Under a drone dock's plastic landing deck, a removable part seals the electrics and carries the deck.

Datum: centre of the opening, y to the rear; heights from this part's underside. All in mm.

- Opening 560 × 540, ringed by foam tape 10 wide that needs 35 kPa.
- Twelve M5 studs with stop collars: x ±297 at y 0, ±144 and ±288; x 0 at y ±288.
- Deck: 625 square. Its skirt's inner faces are 618 apart and lean inward 1.5°; its underside is at 19.5, but for four funnels, 188 across, round (±130, -142) and (±99, 107), which reach with the leg sockets under them down into the drip pan. M3 screws enter front and rear at x 0 and ±235, height 11.
- Weld on: below, a drip pan 324 × 312 at y -18, open upward; and an upright air duct 130 wide, y 213 to 251, which passes through this part up to height 17.5.
- Air return of at least 40 bore at (0, -235), with a collar 50 across, 2 thick and 9 high welded on top round it, which keeps water on this part out of the hole; an 8 mm probe at (50, -235).
- 100 N on the deck. Damp. 100 a year.

One folded sheet can seal the opening and hold up the deck. I use 2 mm 5052: it resists the damp without paint, and the pan and duct can be welded to it.

Four flanges, 19.4 mm high and 560 mm long, stand up round a plate about 617 mm square. They lean 1.5° like the deck's skirt and stay 0.5 mm inside it, so the deck drops over them and rests on their tops. Six holes take M3 clinch nuts for its screws. The flanges also stiffen the plate between studs, which are up to 297 mm apart. The foam pushes back with 2.2 m × 10 mm × 35 kPa = 770 N, or 64 N per stud.

The stud holes are 7 mm, which forgives 1 mm of error each way in a welded base. One large cut-out opens the pan and another lets the duct through; a 46 mm hole serves the returning air and an 8 mm one the probe.

The part in build123d (millimetres):

```python
"""Hatch cover. Shuts the base and carries the deck on four flanges that lean like its skirt; z = 0 is its underside"""

import math
from build123d import *

CUT = Mode.SUBTRACT
ALU = 2
CLINCH_HOLE = {3: 4.2, 4: 5.4}
STUD_HOLE = 7
BARREL_D = 8
LEDGE = 215
DECK = 625
DECK_T = 20
DECK_TOP = 242
DECK_WALL = 3.5
DECK_DRAFT = 1.5
DECK_SCREW_X = (-235, 0, 235)
DECK_SCREW_Z = 230
AIR_Y = 233
DECK_SEAL_SET = 4
COVER_Z, DECK_UNDER = LEDGE + DECK_SEAL_SET, DECK_TOP - DECK_WALL
HATCH_FLANGE_L = 560
HATCH_PLAY = 0.5
HATCH_STUD_X, HATCH_STUD_Y, HATCH_STUD_PITCH = 297, 288, 144
PAN, PAN_Y = (324, 312, 34), -18  # catches what runs down the funnels
AIR_BOX = (130, 104, 36)
RETURN_AT = (0, -235)
RETURN = (50, 2, 9)
PROBE_AT = (50, -235)


def folded(points, t):
    """Section of a folded sheet: the points run along one face, the metal lies to their left."""
    corners = [Vector(*p) for p in points]
    ways = [(b - a).normalized() for a, b in zip(corners, corners[1:])]
    left = [Vector(-w.Y, w.X) for w in ways]
    edges = [Edge.make_line(corners[k], corners[k] + left[k] * t) for k in (0, -1)]
    for side in (0, t):
        last = corners[0] + left[0] * side
        for k in range(1, len(ways)):
            turn = math.atan2(ways[k - 1].cross(ways[k]).Z, ways[k - 1].dot(ways[k]))
            back = (2 * t if turn > 0 else t) * math.tan(abs(turn) / 2)
            start, end = corners[k] - ways[k - 1] * back + left[k - 1] * side, corners[k] + ways[k] * back + left[k] * side
            edges += [Edge.make_line(last, start), Edge.make_tangent_arc(start, ways[k - 1], end)]
            last = end
        edges.append(Edge.make_line(last, corners[-1] + left[-1] * side))
    return Face(Wire.combine(edges)[0])


def on(point, way, across=None):
    """The place with its z along way."""
    return Location(Plane(point, x_dir=across, z_dir=way))


X_WAY = (1, 0, 0)
SKIRT_LEAN = math.tan(math.radians(DECK_DRAFT))


def skirt(x, inward=0):
    """Where a screw enters the rear skirt, looking out of it."""
    z = DECK_SCREW_Z - DECK_TOP + DECK_T
    return on((x, DECK / 2 - z * SKIRT_LEAN, z), (0, 1, SKIRT_LEAN), X_WAY) * Pos(0, 0, -inward)


SKIRT_SCREWS = [Rot(0, 0, turn) * skirt(x) for turn in (0, 180) for x in DECK_SCREW_X]
HATCH_STUDS = [*[(s * HATCH_STUD_X, k * HATCH_STUD_PITCH) for s in (-1, 1) for k in range(-2, 3)], (0, HATCH_STUD_Y), (0, -HATCH_STUD_Y)]
FLANGE_IN = DECK_WALL + HATCH_PLAY  # from the skirt's face to the flange behind it

high = DECK_UNDER - COVER_Z - 0.1
foot = DECK / 2 - FLANGE_IN + (DECK_TOP - DECK_T - COVER_Z) * SKIRT_LEAN
top, flat = foot - high * SKIRT_LEAN, foot - 2 * ALU / math.tan(math.radians(45 - DECK_DRAFT / 2))
with BuildPart() as cover:
    with BuildSketch():
        RectangleRounded(2 * flat, 2 * flat, 6)
    extrude(amount=ALU)
    for plane in (Plane.XZ, Plane.YZ):
        extrude(plane * folded([(-top, high), (-foot, 0), (foot, 0), (top, high)], ALU), HATCH_FLANGE_L / 2, both=True)
    with BuildSketch():
        with Locations((0, PAN_Y)):
            RectangleRounded(PAN[0] - 2 * ALU, PAN[1] - 2 * ALU, 2)
        with Locations((0, AIR_Y - ALU / 2)):
            Rectangle(AIR_BOX[0] + 0.2, AIR_BOX[2] + ALU + 0.2)
        for centres, d in ((HATCH_STUDS, STUD_HOLE), ([RETURN_AT], RETURN[0] - 2 * RETURN[1]), ([PROBE_AT], BARREL_D)):
            with Locations(*centres):
                Circle(d / 2)
    extrude(amount=ALU, mode=CUT)
    with Locations(*[Pos(0, 0, DECK_TOP - DECK_T - COVER_Z) * screw * Pos(0, 0, -FLANGE_IN - ALU / 2) for screw in SKIRT_SCREWS]):
        Cylinder(CLINCH_HOLE[3] / 2, 2 * ALU, mode=CUT)

result = cover.part
```
